An upright shaft turns a spit with up to 70 kg of meat. It runs in two bearings that share one straight housing bore, and this part keeps their outer rings apart. Heights are from the underside of the lower bearing.

- Housing bore: 46.97 mm.
- Lower ball bearing, 25 × 47 × 12: its top face is at 12.
- Upper taper roller bearing, 25 × 47 × 15: the underside of its outer ring is at 46.
- The downward load of 720 N passes from the upper outer ring through this part to the lower one.
- Shaft, inner rings and rollers turn inside it: keep a 40 mm circle free.
- It must slide in by hand. 150 a year are needed.

The gap between the rings is 46 − 12 = 34 mm, and that length is the one dimension that matters. I turn the sleeve from 6061 tube and face both ends, so that the upper ring sits square.

The outside is 46.86 mm, 0.11 less than the bore, so it slides in without jamming. The bore is 41 mm and clears everything that turns. Small chamfers on the outer edges help it into the housing.

They leave end faces from 41 to 46 mm across, about 340 mm². The 720 N load presses on them with 2 MPa, so aluminium is ample.

The part in CadQuery (millimetres):

```python
"""Spit sleeve. z = 0 is its lower end, 12 above the underside of the lower bearing.

LOWER_BEARING_Z and TAPER_Z are the undersides of the two outer rings, from a shoulder on the housing; only their difference, 46, counts here.
"""

import cadquery as cq

LOWER_BEARING_Z = -24
TAPER_Z = 22
SPIT_SLEEVE = [(20.5, 0), (23, 0), (23.43, 0.5), (23.43, TAPER_Z - LOWER_BEARING_Z - 12.5), (23, TAPER_Z - LOWER_BEARING_Z - 12), (20.5, TAPER_Z - LOWER_BEARING_Z - 12)]

result = cq.Workplane("XZ").polyline(SPIT_SLEEVE).close().revolve(360, (0, 0), (0, 1))
```
